Owners start and stop the robot vacuum cleaner with one round button on the deck. Heights are from the deck's surface.

The opening is 22.4 mm across, and the deck dips 0.7 mm around it. The deck's underside is at −2.3. Below lies a seat in the frame, 25.6 mm across, with its floor at −4.9 and a 20 mm hole through it.

The switch sits on a circuit board further down. Its 6 mm plunger ends at −3.7 and travels 0.5 mm; the switch's own spring returns it. Board and deck are fixed to different parts, so the plunger may be a few tenths off centre. The deck must never hold the switch down, and the button may not fall out or rattle loose when the robot is carried. Fingers, cleaning sprays and 100,000 a year.

Board and deck don't line up exactly, so the button isn't fixed to the plunger. It only rests on it, with a cross 8 mm wide on a 6 mm plunger, which tolerates the offset.

A flange keeps it captive. At 24.4 mm across it can't pass the 22.4 mm opening. Its top lies at −2.8, half a millimetre under the deck, so the deck can't press the switch. Its underside lies at −4.2, which leaves 0.7 mm to the seat. The switch uses 0.5 mm of that. If a hard push makes things give another 0.2 mm, the frame takes the rest.

The body is 22 mm across, with 0.2 mm of gap all round, and stands 0.2 mm above the deck, or 0.9 mm above the dip, where a finger finds it. The top is 2 mm thick with a rounded edge.

I mould it in polycarbonate, which is tough and glossy where fingers touch it, and gate it on the flange, which stays hidden.

The part in CadQuery (millimetres):

```python
"""Start button. Captive between deck and frame; its cross only rests on the switch's plunger, so the two needn't be in line.
z points up from the floor: the deck's surface is at TOP_Z = 72, its underside at DECK_Z = 69.7."""

import cadquery as cq

DECK_Z = 69.7
TOP_Z = 72
START_D = 22

KEY_STEM = 6
START_FLANGE = (DECK_Z - 1.9, DECK_Z - 0.5)  # clear of the deck, which so can't hold the switch down
PLUNGER_TOP = START_FLANGE[0] + 0.5

r = START_D / 2
button = (
    cq.Workplane("XZ")
    .polyline([
        (0, TOP_Z + 0.2),
        (r - 0.05, TOP_Z + 0.2),
        (r, START_FLANGE[1]),
        (r + 1.2, START_FLANGE[1]),
        (r + 1.2, START_FLANGE[0]),
        (r - 1.8, START_FLANGE[0]),
        (r - 1.9, TOP_Z - 1.8),
        (0, TOP_Z - 1.8),
    ])
    .close()
    .revolve(360, (0, 0, 0), (0, 1, 0))
    .faces(">Z").edges().fillet(0.8)
)

stem = cq.Workplane("XY").workplane(offset=PLUNGER_TOP)
cross = (
    stem.rect(KEY_STEM + 2, 1.2).extrude(TOP_Z - 1.8 - PLUNGER_TOP)
    .union(stem.rect(1.2, KEY_STEM + 2).extrude(TOP_Z - 1.8 - PLUNGER_TOP))
)

result = button.union(cross)
```
